- Job: line up the magnet stack of a balance's force coil on its mounting block, and house a temperature probe inside the stack.
- Bores along the axis, in mm above the block's underside: block 0 to 6 and yoke floor 6 to 11, both 4.03 across; lower magnet 11 to 15, 4.3 across; pole piece 15 to 22.5, 4.03; upper magnet and a steel shim 22.5 to 27, 4.3.
- Steel covers close the stack at 27 and must lie flat on the shim.
- The coil moves in the ring gap between pole piece and yoke, so these two must be concentric within 0.05 mm.
- The magnets' like poles face each other, and they push aside while their glue sets.
- Probe: 3 mm across and 20 mm long, bonded in from below. It must follow the magnets' temperature, between 10 and 30 °C.
- The part must not carry flux past the magnets.
- Quantity: 3,000 a year.

A plain length of drawn brass tube does both jobs, so it is only sawn and deburred. Brass is non-magnetic; a steel tube would lead flux from one face of each magnet to the other. It also conducts heat well, so the probe follows the magnets.

The outside is 4 mm. In the 4.03 mm bores of yoke and pole piece each can shift 0.015 mm, which puts them up to 0.03 mm out of line. The tube can also lean, by its 0.03 mm of play over the pole piece's 7.5 mm; across the 4 mm of the lower magnet that adds 0.016 mm. So they are at most 0.046 mm out of line, inside the 0.05 mm allowed. That holds for a tube of exactly 4 mm. Ordinary drawn tube may be some 0.05 mm over or under: at 4.05 mm it would not enter the bores, and at 3.95 mm it would let the two go 0.12 mm out of line. Even 3.99 mm would give 0.061 mm. So the tube must be ordered as precision tube, 4.00 to 4.02 mm outside, which still enters the bores and keeps the two within 0.046 mm, as long as the bores are no wider than 4.03 mm. The magnets have 0.15 mm all round, which is enough to keep them in place while the glue sets.

The wall is 0.4 mm, which leaves a 3.2 mm bore: 0.1 mm round the probe for the bond.

The tube is 26.8 mm long. It starts flush with the block's underside and guides every piece of the stack, yet ends 0.2 mm below the covers, so that they close on the shim and not on the tube.

CAD program (CadQuery, mm):

```python
"""Centre tube. The block's underside, 0 in the brief, is at z = 20 here."""

import cadquery as cq

CELL_LOW = 20
TUBE_D = 4
TUBE_WALL = 0.4
TUBE_TOP = 46.8

d = TUBE_D
bore = TUBE_D - 2 * TUBE_WALL
z0 = CELL_LOW
z1 = TUBE_TOP

result = (
    cq.Workplane("XY", origin=(0, 0, z0))
    .circle(d / 2)
    .circle(bore / 2)
    .extrude(z1 - z0)
)
```
